An energy chain, 78 mm wide, follows a gantry to and fro, and its lower run needs support along the machine's side. Two steel columns stand 415 mm apart, centre to centre, each with an M5 thread in its inner face, 26 mm below the chain's underside. The chain's middle is 52.5 mm from those faces. Its fixed end lies 20 mm ahead of the front column's centre and takes two M4 screws, 68 mm apart across the chain; from there up to 295 mm of chain lie down toward the back. Chain and leads weigh about 3 kg. One for each machine makes 300 a year, in a dry cabinet.

A shelf and a flange to screw it on are one bend, so it is an L of 2.5 mm galvanised sheet, laser-cut and folded. Cut edges stay hidden in the cabinet, and the zinc saves painting.

The flange is 41 mm high and hangs below the shelf against the columns, where the chain can't rub on its screw heads. The shelf reaches 93.5 mm from the columns, 2 mm beyond the chain's far side. It is 492 mm long, from just ahead of the chain's fixed end to the rear column's back, so the chain is carried wherever it lies.

The load is small: 30 N at 52.5 mm gives 1.6 N m, shared by two M5 screws.

The chain's end is screwed to two self-clinching M4 nuts. They are pressed in before assembly, as nobody can hold a nut under the shelf later.

CAD program (CadQuery, mm):

```python
"""Y trough, drawn where it sits in the machine: x from the machine's middle, y toward the back, z up from the floor.

The columns' inner faces lie at x = 418.5, the front column's centre at y = 170 and the chain's underside at z = 931.
"""

import cadquery as cq

CLINCH_HOLE = 5.4  # for an M4 self-clinching nut
SHEET, TRAY_SHEET = 1.5, 2.5
HALF_W = 500
TUBE = 80
FRAME_X, POST_AT_Y, MID_Y = HALF_W - SHEET, 585, 170
FRAME_Y = POST_AT_Y + TUBE / 2
INNER_X = FRAME_X - TUBE
CHAIN_END = (30, 78, 18)
CHAIN_SCREW = 34
Y_CHAIN_X, Y_CHAIN_Y, Y_CHAIN_Z = 366, 150, 940  # middle of the chain's fixed end
TROUGH_SCREW_Z = 905

top = Y_CHAIN_Z - CHAIN_END[2] / 2
bottom = TROUGH_SCREW_Z - 15
edge_x = Y_CHAIN_X - 46 + 2 * TRAY_SHEET
length = FRAME_Y - Y_CHAIN_Y + 17
middle_y = FRAME_Y - length / 2

# A bent section with an inner radius of one thickness
trough = (
    cq.Workplane("XZ", origin=(0, FRAME_Y, 0))
    .polyline([
        (INNER_X, bottom),
        (INNER_X, top),
        (edge_x, top),
        (edge_x, top - TRAY_SHEET),
        (INNER_X - TRAY_SHEET, top - TRAY_SHEET),
        (INNER_X - TRAY_SHEET, bottom),
    ])
    .close()
    .extrude(length)
    .edges("|Y")
    .edges(cq.selectors.NearestToPointSelector((INNER_X, middle_y, top)))
    .fillet(2 * TRAY_SHEET)
    .edges("|Y")
    .edges(cq.selectors.NearestToPointSelector((INNER_X - TRAY_SHEET, middle_y, top - TRAY_SHEET)))
    .fillet(TRAY_SHEET)
)

column_holes = (
    cq.Workplane("YZ", origin=(INNER_X, 0, 0))
    .pushPoints([(y, TROUGH_SCREW_Z) for y in (MID_Y, POST_AT_Y)])
    .circle(6 / 2)
    .extrude(-TRAY_SHEET)
)
chain_holes = (
    cq.Workplane("XY", origin=(0, 0, top))
    .pushPoints([(Y_CHAIN_X - CHAIN_SCREW, Y_CHAIN_Y), (Y_CHAIN_X + CHAIN_SCREW, Y_CHAIN_Y)])
    .circle(CLINCH_HOLE / 2)
    .extrude(-TRAY_SHEET)
)

result = trough.cut(column_holes).cut(chain_holes)
```
